Two joints under the encoder plug of a servo motor must keep out oil mist and water jets at up to 100 °C, and one shape should serve both, so 60,000 are needed a year. Both grooves are 0.8 mm deep when the parts meet and measure 12.6 x 11.6 mm outside with a corner radius of 2.7 mm; the inner side is a block of 9 x 9 mm in one and 8.4 x 8.4 mm in the other, on the same centre.

Rubber hardly changes its volume, so the gasket must be thicker than the groove is deep, yet leave room to spread. At 1.0 mm it is squeezed by 20% when the parts meet. Its plan is 12.4 x 11.4 mm outside and 10.5 x 9.5 mm inside, an even band of 0.95 mm. That fills about 70% of the smaller groove and 60% of the larger, so the parts close fully in both.

The outside follows the outer wall of the grooves with 0.1 mm to spare. This wall is the same in both, so it centres the gasket in either place.

All edges are rounded by 0.35 mm. The crown takes the first pressure and lets light screws pull the joint down.

NBR resists oil and bears about 100 °C. The rounded section cannot be cut from sheet, so the gasket is compression-moulded, with the mould parted at half its thickness.

The model, in CadQuery:

```python
"""Plug gasket."""

import cadquery as cq

PLUG_GASKET_T = 1
GASKET_BEAD = 0.35
outside, inside = (12.4, 11.4, 2.6), (10.5, 9.5, 1.65)  # outside and inside: width, depth, radius


def rounded_block(width, depth, radius):
    return (
        cq.Workplane("XY")
        .rect(width, depth)
        .extrude(PLUG_GASKET_T)
        .edges("|Z")
        .fillet(radius)
    )


gasket = (
    rounded_block(*outside)
    .cut(rounded_block(*inside))
    .faces("|Z")
    .edges()
    .fillet(GASKET_BEAD)
)

result = gasket
```
